Holds a gearmotor inside a sealed, dry plastic box.

- Datum: the motor's axis where it meets the motor's front face; x sideways, y back along the motor, z up.
- Motor: 42 mm across, 0.6 kg, with four M4 threads on a 35 mm circle at 45° and a 15.8 mm pilot standing 2 mm out of the face.
- Box bosses, all with their tops at z = -25: two take 3.5 mm screws at x = 28, y = 14 and 36; four plain rests stand at x = 0 and 45 at the same y.
- A coupling starts 2.4 mm in front of the motor's face.
- The screws are driven from above with the motor in place.
- Torque reaction: 3 N·m at a stall, in both directions.
- Needed: 40,000 a year.

Two flat faces at right angles are all that this job needs, so it is an L of 2 mm galvanised sheet, made in a progressive die. Zinc is enough in a dry box.

The upright fits the 2 mm pilot's length and stays 0.4 mm clear of the coupling. It has a 16 mm hole for the pilot and four 4.5 mm holes for the motor's screws. The foot runs back under the motor with 2 mm of air between them.

The foot reaches 47.5 mm to one side, which brings both screws out from under the motor where a driver reaches them. Its other edge ends at 21.5 mm. The rests on both sides of the screws take the torque either way. In the worse direction the foot tips about x = 45, and each screw holds 3000 / 17 / 2 = 88 N. Across the two screw holes the full 3 N·m would bend the sheet to about 121 MPa.

CAD program (FreeCAD, mm):

```python
"""Motor bracket. Here z = 0 is the underside of the foot, 25 below the motor's axis; x and y are the brief's."""

import math
import FreeCAD as App
import Part
from FreeCAD import Vector

PINION_AT = (-12.6, 64.5)
GEAR_PCD = 35
BRACKET_T = 2
BRACKET_FOOT = 39.5
BRACKET_SCREWS = [(28, 14), (28, 36)]
CLEAR = {2.9: 3.2, 3.5: 3.9, 4.2: 4.6}


def polar(radius, degrees, about=(0, 0)):
    return (about[0] + radius * math.cos(math.radians(degrees)), about[1] + radius * math.sin(math.radians(degrees)))


GEAR_SCREWS = [polar(GEAR_PCD / 2, a) for a in range(45, 360, 90)]
BRACKET_X, BRACKET_LENGTH, BRACKET_HEIGHT, BRACKET_R, BRACKET_BORE = (-21.5, 47.5), 45, 47, 2, 16
BRACKET_AXIS, BRACKET_CORNER, GEAR_HOLE = PINION_AT[1] - BRACKET_FOOT, 3, 4.5

t, r = BRACKET_T, BRACKET_R


def at(y, z):
    """A point of the profile, which lies across the x axis."""
    return Vector(BRACKET_X[0], y, z)


# Both arcs of the bend share the centre (r, r + t)
inner = polar(r, 225, (r, r + t))
outer = polar(r + t, 225, (r, r + t))
profile = Part.Wire([
    Part.LineSegment(at(r, 0), at(BRACKET_LENGTH, 0)).toShape(),
    Part.LineSegment(at(BRACKET_LENGTH, 0), at(BRACKET_LENGTH, t)).toShape(),
    Part.LineSegment(at(BRACKET_LENGTH, t), at(r, t)).toShape(),
    Part.Arc(at(r, t), at(*inner), at(0, r + t)).toShape(),
    Part.LineSegment(at(0, r + t), at(0, BRACKET_HEIGHT)).toShape(),
    Part.LineSegment(at(0, BRACKET_HEIGHT), at(-t, BRACKET_HEIGHT)).toShape(),
    Part.LineSegment(at(-t, BRACKET_HEIGHT), at(-t, r + t)).toShape(),
    Part.Arc(at(-t, r + t), at(*outer), at(r, 0)).toShape(),
])
bracket = Part.Face(profile).extrude(Vector(BRACKET_X[1] - BRACKET_X[0], 0, 0))

# The free corners of the foot and of the upright
corners = [
    e for e in bracket.Edges
    if abs(e.Length - t) < 1e-4
    and (abs(e.CenterOfMass.y - BRACKET_LENGTH) < 1e-4 or abs(e.CenterOfMass.z - BRACKET_HEIGHT) < 1e-4)
]
bracket = bracket.makeFillet(BRACKET_CORNER, corners)

# Holes run 1 past the sheet on each side
down, across = Vector(0, 0, 1), Vector(0, -1, 0)
holes = [Part.makeCylinder(CLEAR[3.5] / 2, t + 2, Vector(x, y, -1), down) for x, y in BRACKET_SCREWS]
holes.append(Part.makeCylinder(BRACKET_BORE / 2, t + 2, Vector(0, 1, BRACKET_AXIS), across))
holes += [Part.makeCylinder(GEAR_HOLE / 2, t + 2, Vector(x, 1, BRACKET_AXIS + h), across) for x, h in GEAR_SCREWS]
bracket = bracket.cut(holes)

result = bracket
Part.show(result)
```
